A robot's air gripper needs a left finger; the right one mirrors it about x = 0. Z runs along the tool, X toward the left jaw, in mm, with the jaws 2 short of fully open.

- Jaw: outer face at x = 22, 10 wide about y = 0, ending at z = 109. M4 threads at z = 94 and 104.
- The jaw moves 3 inward and 2 outward, with 100 N.
- The gripper's body ends at z = 86.
- Grip a smooth round body, 40 across, on the Z axis with the jaw 2.5 inward. Its end must stay clear of the jaw.
- Grip a 12 mm piston at y = 47 with the jaw 1 outward.
- Hold a fibre probe looking toward +Y: M4 thread 9 long, then a 3 mm sleeve, 31 from under the head to the tip. The head stands 6 out.
- Parts may be oily. Yearly need: 1,500.

Two seats, a probe hole and a jaw face must agree closely, so the finger is milled from 6061.

A 9 mm plate lies against the jaw, and an arm reaches forward to y = 55. The piston puts 100 N at y = 47. At the jaw's edge, y = 5, the plate is 28 mm high, and that gives 100 x 42 / (28 x 9² / 6) = about 11 MPa. The arm needs less toward its tip, so its side toward the gripper slopes, which takes its height from 28 to 13 mm.

The 40 mm seat is bored round x = 2.5, which becomes the tool axis when the jaw closes. It touches the body at the plate and again on the arm's root. It starts 0.5 mm beyond the jaw's end and has a 1.5 mm lead-in. A 12 mm groove round x = -1 grips the piston.

The probe screws in from the back at z = 111, past the jaw's end, and looks out through a 3.3 mm passage.

The part in CadQuery (millimetres):

```python
"""Left finger."""

import cadquery as cq

CLEAR = {3: 3.4, 4: 4.5, 5: 5.5, 6: 6.6, 8: 9}

JAW_OUT = 22
JAW_END = 109
JAW_TRAVEL = (-3, 2)
FINGER_TOP, FINGER_END, FINGER_OUT, FINGER_BACK, FINGER_TIP = 88, 116, 31, -10, 55
WORK_D, WORK_STROKE = 40, 2.5  # the round body's diameter, and how far inward the jaw is when it grips it, 0.5 before the end of its travel
SEAT_LEAD = 1.5
FINGER_SCREWS = [(0, 94), (0, 104)]
PROBE_AT = (26.5, 111)

gap = -JAW_TRAVEL[0]

# outline: corners (x, y, fillet radius)
plan = [(JAW_OUT, FINGER_BACK, 0), (FINGER_OUT, FINGER_BACK, 1), (FINGER_OUT, 16, 2), (17, 38, 2), (11, 43, 5.5),
        (11, FINGER_TIP, 5), (gap + 0.2, FINGER_TIP, 1), (gap + 0.2, 20, 2), (JAW_OUT, 11, 8)]
finger = (
    cq.Workplane("XY", origin=(0, 0, FINGER_TOP))
    .polyline([(x, y) for x, y, r in plan])
    .close()
    .extrude(FINGER_END - FINGER_TOP)
)
for x, y, r in plan:
    if r:
        corner = cq.selectors.NearestToPointSelector((x, y, (FINGER_TOP + FINGER_END) / 2))
        finger = finger.edges(corner).fillet(r)

# groove for pistons and springs
groove = (
    cq.Workplane("XY", origin=(-1, 47, FINGER_TOP - 1))
    .circle(12 / 2)
    .extrude(FINGER_END - FINGER_TOP + 2)
)

# seat for bodies and caps, with its lead-in
seat = (
    cq.Workplane("XZ", origin=(WORK_STROKE, 0, 0))
    .polyline([
        (0, JAW_END + 0.5),
        (-WORK_D / 2, JAW_END + 0.5),
        (-WORK_D / 2, FINGER_END - SEAT_LEAD),
        (-WORK_D / 2 - SEAT_LEAD, FINGER_END),
        (0, FINGER_END),
    ])
    .close()
    .revolve(360, (0, 0), (0, 1))
)

# slope
slope = (
    cq.Workplane("YZ", origin=(gap - 0.5, 0, 0))
    .polyline([(-14, 73), (70, 73), (70, 103), (43, 103)])
    .close()
    .extrude(FINGER_OUT + 4 - (gap - 0.5))
    .edges("|X")
    .fillet(5.5)
)

finger = finger.cut(groove).cut(seat).cut(slope)

# jaw screws
finger = (
    finger.copyWorkplane(cq.Workplane("YZ", origin=(FINGER_OUT, 0, 0)))
    .pushPoints(FINGER_SCREWS)
    .hole(CLEAR[4])
)

# light passage and fibre probe
finger = (
    finger.copyWorkplane(cq.Workplane("XZ", origin=(0, FINGER_BACK, 0)))
    .pushPoints([PROBE_AT])
    .cboreHole(3.3, 4, 11)
)

result = finger
```
